The camera of a pipe crawler rides on a cradle between two upright cheeks, 80 mm apart inside. Design one cheek that serves on both sides; 80 a year.

From the front link pivot, x to the tail and z up:

- Cross spacers with ends of 14.04 mm, which are pressed in and must sit without play, at (0, 0) and (146, 27). The links hang on them.
- Camera block, located by two shoulder screws of 6 mm, at (105, 41) and (125, 41).
- Lamp carrier, flat on the outside: M5 screws pass at (76, 34) and (89, 34), and an M6 screw ends in the cheek at (-27, 34).

The camera's head turns about a line at z 94, midway between the cheeks. It sweeps a radius of 59 as far back as x 87, and wants 5 of air. The cradle bears 8 kg; allow for knocks of 3 g. Wet, dirty surroundings.

All the neighbours lie in one plane, so the cheek is a flat plate: 6061, 6 mm thick, laser-cut and anodised. The holes that locate something are reamed in a jig, because heat-cut edges are too rough and too tapered for that: 14 for the spacers and 6 for the shoulder screws.

The head sets the upper edge. Up to x 94 it stays at z 43. The plate's inner corner is then √(40² + 51²) = 64.8 from the turning axis, 5.7 clear of the head. Behind x 98, past the head, it rises to 47, which leaves 3 mm of metal over the block's screws.

A nose runs forward to x -42 for the lamp carrier's M6 thread. Below it the outline steps back to -18 round the front pivot.

Knocks bring 8 x 9.81 x 3 = 235 N over two plates, so strength doesn't decide the thickness. Six millimetres give the M6 thread a full diameter of depth.

The model, in FreeCAD:

```python
"""Cradle plate, drawn lying flat: the origin is the front link pivot, x points to the tail, and y is the brief's z."""

import math
import FreeCAD as App
import Part
from FreeCAD import Vector

LINK_L = 335
LIFT_ANGLE = 46
PIVOT_Z = 225
PIVOT_DX, PIVOT_DZ = 146, 27  # from the front pivots to the rear ones
TOP_Z = PIVOT_Z + LINK_L * math.sin(math.radians(LIFT_ANGLE))
CRADLE_T = 6
CRADLE_OUTLINE = [(-18, -18, 16), (165, -18, 6), (165, 47, 8), (98, 47, 2), (94, 43, 2), (-42, 43, 10), (-42, 20, 12), (-18, 20, 6)]  # lower up to x 94, for the head to turn
BAR_Z = 34
BAR_SCREW_X = -27
POST_SCREW_X = (76, 89)
BLOCK_X = 115
BLOCK_PITCH = 20
BLOCK_H, BLOCK_RISE = 64, 54
SADDLE_FLOOR = 8
CAMERA_Z = TOP_Z + 94
TUBE_D = 80
CLEAR = {2: 2.4, 2.5: 2.9, 3: 3.4, 4: 4.5, 5: 5.5, 6: 6.6, 8: 9, 10: 11}  # ISO 273 medium


def outline(*corners):
    """A face through corners (x, y, radius), listed anticlockwise."""
    points = [Vector(x, y, 0) for x, y, radius in corners]
    arcs = []
    for i, p in enumerate(points):
        radius = corners[i][2]
        u = (points[i - 1] - p).normalize()
        v = (points[(i + 1) % len(points)] - p).normalize()
        half = u.getAngle(v) / 2
        setback = radius / math.tan(half)
        middle = p + (u + v).normalize() * (radius / math.sin(half) - radius)
        arcs.append((p + u * setback, middle, p + v * setback))
    edges = []
    for i, (start, middle, end) in enumerate(arcs):
        edges.append(Part.LineSegment(arcs[i - 1][2], start).toShape())
        edges.append(Part.Arc(start, middle, end).toShape())
    return Part.Face(Part.Wire(edges))


def holes(d, points, depth):
    return [Part.makeCylinder(d / 2, depth, Vector(x, y, 0)) for x, y in points]


BLOCK_Z = CAMERA_Z - TUBE_D / 2 - SADDLE_FLOOR - BLOCK_H / 2 - TOP_Z
BLOCK_SCREWS = [(BLOCK_X + s * BLOCK_PITCH / 2, BLOCK_Z + BLOCK_RISE / 2) for s in (-1, 1)]
POST_SCREWS = [(x, BAR_Z) for x in POST_SCREW_X]
CRADLE_PIVOTS = [(0, 0), (PIVOT_DX, PIVOT_DZ)]
SPACER_SPIGOT = 14

plate = outline(*CRADLE_OUTLINE).extrude(Vector(0, 0, CRADLE_T))
plate = plate.cut(holes(SPACER_SPIGOT, CRADLE_PIVOTS, CRADLE_T))  # reamed
plate = plate.cut(holes(6, BLOCK_SCREWS, CRADLE_T))  # fitted screws, reamed
plate = plate.cut(holes(CLEAR[5], POST_SCREWS, CRADLE_T))
plate = plate.cut(holes(6, [(BAR_SCREW_X, BAR_Z)], CRADLE_T))  # M6

result = plate
Part.show(result)
```
